Inside the hollow centre beam of a 200 t carrier, a cross plate keeps the box square wherever cross members meet it from outside. The space is 560 mm wide between the webs and 558 mm high between the flanges. Wheel units push up on the webs, with up to 142 kN a side and nearly alike on both sides. Hoses and cables run through the plate, within 170 mm of the beam's centreline and between 209 and 505 mm above the lower flange's inner face. The beam is built upside down, with its lower flange put on last. Sixty plates are needed a year.

The plate has to fill the box and still let the lines through. It is plasma-cut from 20 mm S355, 560 × 558 mm, so it also sets the distance between the webs while the beam is welded.

One window of 420 × 340 mm serves all the lines, so none needs a hole of its own. It sits 65 mm above the plate's middle, because the lines run high. Its edges lie 174 and 514 mm above the lower flange, which leaves 35 mm under the lowest line and 9 mm over the highest. Corners of 60 mm radius keep stress from gathering where the frame round the window bends.

A strip 70 mm wide is left at each side and 44 mm at the top. The deep part, 174 mm, is at the bottom. The webs carry the units' force along the beam; the plate only holds them in place.

The part in CadQuery (millimetres):

```python
"""Diaphragm. The origin is the plate's middle, 279 mm above the lower flange's inner face; Y points up in the finished vehicle."""

import cadquery as cq

DECK_Z = 750
BOTTOM_Z = 80
DECK_T = 12
TOP_Z = DECK_Z - DECK_T
DEPTH = TOP_Z - BOTTOM_Z
WEB_T = 20
CENTRE_T = 50
UNIT_Y = 900
WELL_W = 1200
CENTRE_W = 2 * (UNIT_Y - WELL_W / 2 - WEB_T)
DIAPHRAGM_HOLE = (420, 340)
DIAPHRAGM_HOLE_UP = 65


def make_diaphragm():
    window = (
        cq.Workplane("XY", origin=(0, DIAPHRAGM_HOLE_UP, 0))
        .box(*DIAPHRAGM_HOLE, WEB_T)
        .edges("|Z")
        .fillet(60)
    )
    return cq.Workplane("XY").box(CENTRE_W, DEPTH - 2 * CENTRE_T, WEB_T).cut(window)


result = make_diaphragm()
```
